This is the fixed control housing on a mower's sealed lid; a loose outer shell round it moves 10 mm and ends its travel against it. The datum is the height spindle's axis at the lid's top, with distances to the rear and upward. Screws enter the lid at 9 mm (±79 mm aside) and 209 mm (±61 mm). A lid tower of 52 mm radius rises to 38.5 mm round the spindle, and a seal's boss on it, 27 mm across, to 42.5 mm. The height knob, 59.4 mm across, starts at 53 mm, with a sleeve 17.4 mm across below it. A start key, 69 mm wide, sits at 208 mm over a 12 mm switch, on two 7.3 mm posts at 204 mm (±22 mm aside). The stop button, 72 mm wide, turns on a 3 mm pin at 238 mm, 70 mm up, and may be hit with 150 N. Under it lie its spring, 11 mm across, at 260 mm, and a 12 mm switch of its own at 258 mm, 19 mm to the mower's right. Four lamps and a 44 × 76 mm board are needed. It stands in rain and sun. 30,000 a year.

One moulding in PC-ABS, black against the sun and mostly 2.4 mm thick, takes the knocks and holds all the controls in place. Its four feet are 3.2 mm thick.

The front is a well with its floor at 52 mm, clear of the tower. Nine scale marks are sunk into it. A collar 8 mm high round the spindle's hole keeps standing rain out. The well drains through two slots of 14 × 3.4 mm, and the water leaves through notches at the foot, as the lid below is sealed.

Behind it a flat panel at 84 mm has a 0.5 mm recess for a printed film, with four lamp holes. The board screws to bosses underneath. Two guides, 30 mm long, take the start key's posts. With a friction of 0.35 between dry plastics, the key jams only when pressed more than 30 / (2 × 0.35) = 43 mm from its middle, and it reaches 34.5 mm; in guides of 17 mm it would jam from 24 mm on. The key's designer is asked to carry its posts down to the guides' lower ends, 54 mm above the lid, with 7.3 mm across there and the bores' half degree of draft.

The rear steps down to 62 mm for the stop button. Two cheeks, 3.6 mm thick, hold its pin, and the step's floor catches a hard blow. Pins in the mould form the cross holes.

CAD program (build123d, mm):

```python
"""Console. X runs to the rear, Y to the mower's right and Z up. The brief's datum, the spindle's axis at the lid's top, lies at (-234, 0, 206)."""

import math
from build123d import *

MID = (3.5, 13, 2.8, 3.9, 7.4)
SMALL = (2.9, 9.5, 2.3, 3.2, 6.2)
WALL, THIN, LEAST_DRAFT = 3.2, 2.4, 0.6
LID_Z = 206
PCB = 1.6
CUTTER_X, CUT, CUT_LOW, CUT_HIGH = -234, 80, 61, 102
LEAD = 54
DIAL_DOWN, DIAL_UP = ((z - CUT) * 360 / LEAD for z in (CUT_LOW, CUT_HIGH))  # clockwise raises the cut
CONSOLE_OUTLINE = [(-291, 30, 14), (-256, 72, 22), (-193, 72, 30), (-138, 58, 30), (50, 52, 12)]
CONSOLE_PROFILE = [(-300, 264), (-185, 276), (-152, 281), (-132, 289), (-108, 290), (-11, 290), (-10, 268), (60, 268)]
WELL_FLOOR = [(-279, 25, 10), (-250, 57, 16), (-203, 57, 14), (-168, 28, 5)]
WELL_TOP = [(-282, 26, 10), (-252, 61, 16), (-196, 61, 14), (-133, 33, 5)]
WELL_Z = 258
PANEL_Z = 290
STEP_Z = 268
CONSOLE_SCREWS = [(x, s * y) for x, y in ((-225, 79), (-25, 61)) for s in (1, -1)]
DIAL_R = 29
DIAL_STEPS = 9
POINTER = 25
TAB_X = -26
START_X = -30
START_PITCH = 44
START_GUIDE = 260  # the lower end of the start key's guides: 30 long, so that the key doesn't jam when pressed at one end
WELL_DRAINS, FOOT_DRAINS, SPINDLE_COLLAR = [(-238, 54), (-238, -54)], (-165, 15), 8
LAMPS, LAMP_X, LAMP_PITCH, LAMP_D = 4, -82, 16, 5
PANEL_BOARD_AT = (-70, 0, 278)
PANEL_BOARD_PITCH = 66
HINGE_X = 4
HINGE_Z = 276
BUTTON_HALF = 36
BUTTON_SPRING_X, STOP_SWITCH_AT = 26, (24, 19)


def tan(degrees):
    return math.tan(math.radians(degrees))


def rect(length, width, r=0, x=0, y=0):
    return [(x + a * length / 2, y + b * width / 2, r) for a, b in ((-1, -1), (1, -1), (1, 1), (-1, 1))]


SPLINE_R = 6.8
PANEL_SCREWS = [(PANEL_BOARD_AT[0], s * PANEL_BOARD_PITCH / 2) for s in (1, -1)]
START_POSTS = [(START_X, s * START_PITCH / 2) for s in (1, -1)]
LAMP_SPOTS = [(LAMP_X, (k - (LAMPS - 1) / 2) * LAMP_PITCH) for k in range(LAMPS)]
OVERLAY = rect(52, 64, 3, -68)
OVERLAY_T = 0.5
BUTTON_SEAT = STEP_Z + 1


def both_sides(half):
    """Corners (x, y, radius) of one side, front to back, and their mirror image."""
    return [(x, -y, r) for x, y, r in half] + half[::-1]


def section(corners, inset=0.0, z=0.0):
    """A sketch at height z: a polygon with round corners, moved inward by inset."""
    p = [Vector(c[0], c[1], z) for c in corners]
    hand = math.copysign(1, sum(a.X * b.Y - b.X * a.Y for a, b in zip(p, p[1:] + p[:1])))
    edges, ends = [], []
    for k, corner in enumerate(corners):
        a, b = (p[k] - p[k - 1]).normalized(), (p[(k + 1) % len(p)] - p[k]).normalized()
        at = p[k] + Vector(-a.Y - b.Y, a.X + b.X) * (hand * inset / (1 + a.dot(b)))
        r = max(corner[2] - inset * hand * math.copysign(1, a.cross(b).Z), 0.3) if len(corner) > 2 and corner[2] else 0
        half_turn = math.acos(a.dot(b)) / 2
        ends.append((at - a * r * math.tan(half_turn), at + (b - a).normalized() * r * (1 / math.cos(half_turn) - 1), at + b * r * math.tan(half_turn)))
    for (start, mid, end), following in zip(ends, ends[1:] + ends[:1]):
        if (end - start).length:
            edges.append(Edge.make_three_point_arc(start, mid, end))
        edges.append(Edge.make_line(end, following[0]))
    return Face(Wire(edges))


def prism(corners, z0, z1, inset=0.0, draft=1.0):
    """A sketch extruded from z0 to z1, narrowing by its draft on the way."""
    if not draft:
        return Solid.extrude(section(corners, inset, z0), (0, 0, z1 - z0))
    return Solid.make_loft([section(corners, inset, z0).outer_wire(), section(corners, inset + abs(z1 - z0) * tan(draft), z1).outer_wire()], True)


def peg(d, z0, z1, draft=0.0):
    """A round boss or hole that is d across at z0 and narrows toward z1."""
    plane, high = Plane((0, 0, z0), (1, 0, 0), (0, 0, z1 - z0)), abs(z1 - z0)
    return Solid.make_cone(d / 2, d / 2 - high * tan(draft), high, plane) if draft else Solid.make_cylinder(d / 2, high, plane)


def side_view(corners, half_width):
    """A sketch (x, z) extruded to both sides."""
    return Plane.XZ * prism(corners, -half_width, half_width, draft=0)


def cut(*tools):
    add(tools, mode=Mode.SUBTRACT)


def keep(tool):
    add(tool, mode=Mode.INTERSECT)


def pilot(screw, mouth, floor):
    """The hole that a screw cuts its thread in."""
    return peg(screw[2] + 0.1, mouth, floor, LEAST_DRAFT)


def boss(screw, mouth, root, deep=None):
    """A screw boss from its root to its mouth, with its pilot hole."""
    way = math.copysign(1, root - mouth)
    add(peg(screw[4], mouth, root, -0.7))
    cut(pilot(screw, mouth, mouth + way * (deep or abs(root - mouth) - 0.5)))


CUTTER = Pos(CUTTER_X, 0)


def at_each(spots, shape):
    return [(spot if isinstance(spot, Location) else Pos(*spot)) * shape for spot in spots]


def roof(drop, low):
    """All that lies under the console's top line, lowered by drop."""
    line = [(x - drop * (abs(x + 10.5) < 1), z - drop) for x, z in CONSOLE_PROFILE]
    return side_view([(line[0][0], low), *[(x, z, 20 * (0 < k < 5)) for k, (x, z) in enumerate(line)], (line[-1][0], low)], 100)


def console_form(inset):
    with BuildPart() as form:
        add(prism(both_sides(CONSOLE_OUTLINE), LID_Z - bool(inset), PANEL_Z + 2, inset, 1.5))
        keep(roof(inset, LID_Z - 5))
        loft([section(both_sides(WELL_FLOOR), -inset, WELL_Z - inset), section(both_sides(WELL_TOP), -inset * 1.1, PANEL_Z + 3)], ruled=True, mode=Mode.SUBTRACT)
    return form.part


under = PANEL_Z - THIN
with BuildPart() as console:
    add(console_form(0))
    for x, y in CONSOLE_SCREWS:
        add(prism(rect(14, 16, 4, x, y - math.copysign(3, y)), LID_Z, LID_Z + WALL, draft=0))
        cut(Pos(x, y) * peg(MID[3], LID_Z, LID_Z + WALL))
    cut(console_form(THIN))
    add(CUTTER * peg(2 * SPLINE_R + 9.4, WELL_Z - 1, WELL_Z + SPINDLE_COLLAR, 1))  # keeps rain from the spindle; it leaves by the well's slots and the foot's notches
    cut(CUTTER * peg(2 * SPLINE_R + 5.5, WELL_Z - THIN, WELL_Z + SPINDLE_COLLAR, 0.6), *at_each(WELL_DRAINS, prism(rect(14, 3.4, 1.2), WELL_Z - THIN, WELL_Z, draft=0)),
        *[prism(rect(14, 200, 0, x), LID_Z, LID_Z + 3, draft=10) for x in FOOT_DRAINS])
    with Locations(CUTTER):
        with PolarLocations(DIAL_R + 7, DIAL_STEPS, POINTER - DIAL_UP, DIAL_UP - DIAL_DOWN, endpoint=True):  # the ticks of the height scale
            cut(prism(rect(6, 1.2), WELL_Z - 0.4, WELL_Z, draft=0))
    cut(prism(OVERLAY, PANEL_Z - OVERLAY_T, PANEL_Z, -0.2, 0))
    with Locations(*LAMP_SPOTS):
        cut(peg(LAMP_D + 0.2, under, PANEL_Z), peg(LAMP_D + 1.4, PANEL_Z - OVERLAY_T - 0.6, PANEL_Z))
    with Locations(*PANEL_SCREWS):
        boss(SMALL, PANEL_BOARD_AT[2] + PCB, under + 1, 8.4)
    with Locations(*START_POSTS):  # the start key's guides
        add(peg(11.4, under + 1, START_GUIDE, 0.6))
        cut(peg(MID[4] + 0.25, START_GUIDE, PANEL_Z, -0.5))
    cut(Pos(TAB_X, 0) * peg(12.15, under, PANEL_Z))
    for side in (1, -1):  # cheeks for the stop button's pin
        add(Pos(0, side * (BUTTON_HALF + 2.2)) * side_view([(HINGE_X - 9, STEP_Z - 1), (HINGE_X - 5, HINGE_Z + 5, 4), (HINGE_X + 5, HINGE_Z + 5, 4),
            (HINGE_X + 9, STEP_Z - 1)], 1.8))
    cut(Plane.XZ * Pos(HINGE_X, HINGE_Z) * peg(3.1, -45, 45))
    with Locations((BUTTON_SPRING_X, 0)):
        add([peg(13, STEP_Z - 1, BUTTON_SEAT), peg(9, STEP_Z - 1, STEP_Z + 5, 3)])
        cut(peg(5, STEP_Z - THIN, STEP_Z + 3, 3))
    cut(Pos(*STOP_SWITCH_AT) * peg(12.15, STEP_Z - THIN, STEP_Z))

result = console.part
```
